- Holds and seals a small window in the steel door of an outdoor generator set.
- The door's opening is 170 x 100 mm with 3 mm corner radii.
- The pane lies outside the door, centred on the opening. It is polycarbonate, 194 x 124 x 3 mm, with 4 mm corner radii and no holes.
- Nothing else carries the pane, which weighs about 90 g.
- Rain runs down the door. Temperatures range from about -10 to 40 °C, and polycarbonate grows roughly 0.055 mm per metre and kelvin more than steel.
- The door is opened and shut by hand every day.
- 1,500 needed a year.

Pane and door don't grow alike. Over 50 K the difference is 0.055 x 0.194 x 50 = 0.53 mm, or 0.27 mm at each end. A rigid glue line would resist that. Foam tape 1 mm thick takes it by leaning about a quarter of its thickness.

The tape sticks on both sides, so it is fastener and seal at once. The pane needs no screw holes, where polycarbonate could crack and water could enter.

I use the full overlap of 12 mm all round. That gives 194 x 124 - 170 x 100 = about 7,050 mm² of adhesive for a pane of 0.9 N, so weight hardly matters and the width serves as a barrier to water.

It is one closed frame, cut on a steel-rule die. Strips would leave four joints for rain to creep through. Its edges follow pane and opening, so no ledge of tape collects dirt.

CAD program (build123d, mm):

```python
"""Window gasket."""

from build123d import *

CUT = Mode.SUBTRACT
WINDOW = (194, 124)
WINDOW_LAP = 12
WINDOW_CORNERS = (4, 3)
WINDOW_TAPE = 1


def facing(y):
    """The sketch plane (x, z) at y; it extrudes toward -y."""
    return Plane.XZ.offset(-y)


with BuildPart() as gasket:
    with BuildSketch(facing(0)):
        RectangleRounded(*WINDOW, WINDOW_CORNERS[0])
        RectangleRounded(*(v - 2 * WINDOW_LAP for v in WINDOW), WINDOW_CORNERS[1], mode=CUT)
    extrude(amount=WINDOW_TAPE)

result = gasket.part
```
